Each drone arm, a level tube 28.575 mm across, ends in this part, which carries a motor on top and houses its speed controller; eight to a drone make 800 a year. With the datum where the rotor's upright axis meets the tube's axis, the tube ends 42 mm short of it with a level 3 mm cross pin at 51 mm, and the motor's flat base, 64 mm across, lies 16.25 mm above, held by four M3 screws from below on a 30 mm circle, with the end of its turning shaft 3.6 mm below that base and a shaft clip 11 mm across hanging under it. The controller, 48 x 30 x 15.5 mm, goes in from below with three motor leads looped over it and needs cooling air in dusty, dry weather, while the rotor lifts 37 N and turns with up to 1.1 N m.

Load is modest: 37 N x 78 mm = 2.9 N m at the clamp's mouth. So room and cooling shape the part, and the walls can be thin.

It is milled from 6061 as a cup open downward, 32.5 mm high like the tube's sleeve. The side wall is 1.4 mm and the top 2.2 mm. Over the controller that leaves 14.8 mm for the looped leads, but 13.4 mm under the shaft's end and 11.8 mm under the heads of the motor's screws. The leads must be fastened clear of the shaft, which turns. The wall toward the arm is 3 mm, since the clamp hangs on it, and a 23 mm hole lets the arm's leads in. The supply leads run only 0.5 mm from the edge of this hole, and the motor's leads come down through the windows under it. Sharp edges would chafe through their insulation, so the hole's are rounded by 1 mm and the windows' by 0.5 mm, on both faces. Inside, the blends of two bosses run into the hole's rim; a 26 mm spot face, cut through the hole, clears them away, so that the round lies on flat metal. The motor's base has windows of its own above these, and its designer is asked to round their edges by 0.5 mm too.

The tube sits 36 mm deep in a clamp with two M3 screws, which is slit, and so grips, over the first 26 mm, and the cross pin keeps the rotor upright if the clamp slips. Four windows under the motor and three slanted slots in each flank let air through. A 12 mm hole clears the shaft's clip. Four threaded bosses inside the wall take a cover from below. Anodising leaves the threads and the bore bare.

The part in CadQuery (millimetres):

```python
"""Motor cup."""

import math
import cadquery as cq

PITCH = {2.5: 0.45, 3: 0.5, 4: 0.7, 8: 1.25}
CLEAR = {2.2: 2.5, 3: 3.4, 4: 4.5}
COUNTERBORE = 6  # for the head of ISO 4762 M3
BLIND_THREAD = 6.5
LEAD_IN = 0.4
TUBE_D = 28.575
SLEEVE_D = 32.5
TUBE_PLAY = 0.15  # the mean diameter of drawn tube is within 0.13 of its size
SLEEVE_BORE = TUBE_D + TUBE_PLAY
LUG_REACH = 23.5
LUG_W = 12
LUG_SCREW = 19.5
LUG_SEAT = (COUNTERBORE, 5)  # spot face: diameter, distance from the slit's middle
SLIT_W = 1.2
SLIT_SAW = (40, 31)  # diameter, distance of its centre from the tube's
CROSS_PIN = 3
BIG_FILLET = 5
SMALL_FILLET = 3.3
FINE_FILLET = 2.5
CUP_D = 64
CUP_NOSE = (42, 40)  # distance, width
CUP_BEVEL = 1.5  # along the upper edges of the nose
CUP_SIGHT = (-36, 4)  # hole in its top: x, diameter
CUP_WALL = 1.4
CUP_NOSE_WALL = 3
CUP_FLOOR = 2.2
CUP_MOUTH = 78
CUP_LUG = 21
CUP_SCREWS = (6, 15)  # from the mouth
CUP_PIN = 51
CUP_CABLE = 23
CUP_CABLE_FACE = 26  # spot face round this hole, inside: it clears the blends of the bosses
CUP_ROUND = (1, 0.5)  # of the edges that leads pass: this hole's, the windows'
CUP_BOSS = (28, 6.2)  # radius of the outer two, diameter
CUP_NOSE_BOSS = (-37.5, 16.5)
CUP_SHAFT_HOLE = 12
CUP_VENT = (5.5, 9, 2.6, 65, -5)  # pitch, length, width, slant, z
AIR_WINDOW = (18, 29, 8)  # in its top: radii, spoke
MOTOR_BOLT_R = 15  # four M3


def turned(angle, x, y):
    """The point (x, y) turned about the origin."""
    c, s = math.cos(math.radians(angle)), math.sin(math.radians(angle))
    return x * c - y * s, x * s + y * c


def fourfold(x, y):
    return [(x, y), (-x, y), (-x, -y), (x, -y)]


CUP_BOSSES = [(x, side * y) for x, y in (turned(45, CUP_BOSS[0], 0), CUP_NOSE_BOSS) for side in (-1, 1)]
MOTOR_BOLTS = fourfold(*turned(45, MOTOR_BOLT_R, 0))
CUP_CLAMP = cq.Plane(origin=(-CUP_MOUTH, 0, 0), xDir=(0, 0, -1), normal=(1, 0, 0))


def spoked_windows(inner, outer, spoke, first, depth):
    """The windows of a wheel with four spokes, whose first spoke lies at that angle."""
    spokes = cq.Workplane("XY").rect(4 * outer, spoke).extrude(depth)
    return (
        cq.Workplane("XY")
        .circle(outer)
        .circle(inner)
        .extrude(depth)
        .cut(spokes)
        .cut(spokes.rotate((0, 0, 0), (0, 0, 1), 90))
        .edges("|Z")
        .fillet(FINE_FILLET)
        .rotate((0, 0, 0), (0, 0, 1), first)
    )


def clamp_section(d=SLEEVE_D, blend=BIG_FILLET):
    """The sleeve's circle with its lug, blended into each other."""
    y = LUG_W / 2
    x = math.sqrt((d / 2 + blend) ** 2 - (y + blend) ** 2)  # centre of the blend
    k = d / (d + 2 * blend)
    touch = (k * x, k * (y + blend))
    return (
        cq.Workplane(CUP_CLAMP)
        .moveTo(LUG_REACH, y)
        .lineTo(x, y)
        .tangentArcPoint(touch, relative=False)
        .threePointArc((-d / 2, 0), (touch[0], -touch[1]))
        .tangentArcPoint((x, -y), relative=False)
        .lineTo(LUG_REACH, -y)
        .close()
    )


def cup_flank(wall=0.0, nose_wall=0.0):
    """Where a flank of the nose leaves the circle, and its corner."""
    r, x, y = CUP_D / 2 - wall, nose_wall - CUP_NOSE[0], CUP_NOSE[1] / 2 - wall + 0.25 * (nose_wall - wall)
    return turned(math.degrees(math.atan2(y, x) - math.acos(r / math.hypot(x, y))), r, 0), (x, y)


def cup_outline(wall=0.0, nose_wall=0.0):
    """A circle drawn out to a flat nose."""
    start, end = cup_flank(wall, nose_wall)
    return (
        cq.Workplane("XY", origin=(0, 0, -SLEEVE_D / 2))
        .moveTo(*start)
        .lineTo(*end)
        .lineTo(end[0], -end[1])
        .lineTo(start[0], -start[1])
        .threePointArc((CUP_D / 2 - wall, 0), start)
        .close()
    )


r = SLEEVE_D / 2
start, end = cup_flank()
bevel = (
    cq.Workplane("XY")
    .box(2 * CUP_D, CUP_BEVEL * math.sqrt(2), CUP_BEVEL * math.sqrt(2))
    .rotate((0, 0, 0), (1, 0, 0), 45)
    .rotate((0, 0, 0), (0, 0, 1), math.degrees(math.atan2(end[1] - start[1], end[0] - start[0])))
    .translate((*start, r))
)
cup = cup_outline().extrude(SLEEVE_D).cut(bevel).cut(bevel.mirror("XZ"))

# sleeve, with a lug at its mouth only
cup = cup.union(clamp_section().extrude(CUP_MOUTH - CUP_NOSE[0]))
cup = cup.cut(
    cq.Workplane("XY")
    .box(CUP_MOUTH, SLEEVE_D, r, centered=(False, True, False))
    .translate((CUP_LUG - CUP_MOUTH, 0, -2 * r))
)

# room, with the bosses blended into its wall
bosses = cq.Workplane("XY", origin=(0, 0, -r)).pushPoints(CUP_BOSSES).circle(CUP_BOSS[1] / 2).extrude(SLEEVE_D)
room = (
    cup_outline(CUP_WALL, CUP_NOSE_WALL)
    .extrude(SLEEVE_D - CUP_FLOOR)
    .cut(bosses)
    .faces(">Z")
    .wires()
    .toPending()
    .offset2D(-SMALL_FILLET)
    .offset2D(SMALL_FILLET)
    .extrude(-(SLEEVE_D - CUP_FLOOR), combine=False)
)
cup = cup.cut(room)

# windows
cup = cup.cut(spoked_windows(*AIR_WINDOW, 45, CUP_FLOOR).translate((0, 0, r - CUP_FLOOR)))
top = cup.faces("|Z").sort(lambda f: f.Center().z)[-2:]  # its lower and upper face
rims = [edge for face in top.vals() for rim in face.innerWires() for edge in rim.Edges()]
cup = cup.newObject(rims).fillet(CUP_ROUND[1])

# holes in the top
above = cq.Workplane("XY", origin=(0, 0, r))
cup = (
    cup.cut(above.circle(CUP_SHAFT_HOLE / 2).extrude(-CUP_FLOOR))
    .cut(cq.Workplane("XY", origin=(CUP_SIGHT[0], 0, r)).circle(CUP_SIGHT[1] / 2).extrude(-CUP_FLOOR))
    .cut(cq.Workplane("XY", origin=(0, 0, r)).pushPoints(MOTOR_BOLTS).circle(CLEAR[3] / 2).extrude(-CUP_FLOOR))
)

# blind threads, with the tap drill two pitches deeper
threads = cq.Workplane("XY", origin=(0, 0, -r)).pushPoints(CUP_BOSSES)
cup = cup.cut(threads.circle(3 / 2).extrude(BLIND_THREAD))
cup = cup.cut(threads.circle((3 - PITCH[3]) / 2).extrude(BLIND_THREAD + 2 * PITCH[3]))

# the tube's bore with its lead-in, the sawn slit, and the screws across it: clear on one side, M3 on the other
cup = (
    cup.faces("<X")
    .workplane(origin=(-CUP_MOUTH, 0, 0))
    .cskHole(SLEEVE_BORE, SLEEVE_BORE + 2 * LEAD_IN, 90, depth=CUP_MOUTH - CUP_NOSE[0])
)
cup = cup.cut(
    cq.Workplane("XZ", origin=(-CUP_MOUTH, 0, -SLIT_SAW[1]))
    .slot2D(2 * CUP_SCREWS[1] + SLIT_SAW[0], SLIT_SAW[0])
    .extrude(SLIT_W / 2, both=True)
)
seats = cq.Workplane("XZ", origin=(-CUP_MOUTH, LUG_SEAT[1], -LUG_SCREW)).pushPoints([(s, 0) for s in CUP_SCREWS])
cup = cup.cut(seats.circle(CLEAR[3] / 2).extrude(LUG_SEAT[1]))
cup = cup.cut(seats.circle(3 / 2).extrude(2 * LUG_W))
cup = cup.cut(seats.circle(LUG_SEAT[0] / 2).extrude(-LUG_W))

# cable hole
inside = CUP_NOSE_WALL - CUP_NOSE[0]
cup = cup.cut(cq.Workplane("YZ", origin=(inside, 0, 0)).circle(CUP_CABLE_FACE / 2).extrude(CUP_NOSE_WALL))
cup = cup.cut(cq.Workplane("YZ", origin=(-CUP_NOSE[0], 0, 0)).circle(CUP_CABLE / 2).extrude(2 * CUP_NOSE_WALL))
cup = cup.edges("%CIRCLE").filter(lambda e: abs(e.radius() - CUP_CABLE / 2) < 0.001).fillet(CUP_ROUND[0])

# cross pin and vents
cup = cup.cut(cq.Workplane("XZ", origin=(-CUP_PIN, 0, 0)).circle(CROSS_PIN / 2).extrude(r, both=True))
cup = cup.cut(
    cq.Workplane("XZ")
    .pushPoints([(k * CUP_VENT[0], CUP_VENT[4]) for k in (-1, 0, 1)])
    .slot2D(*CUP_VENT[1:4])
    .extrude(CUP_D, both=True)
)

result = cup
```
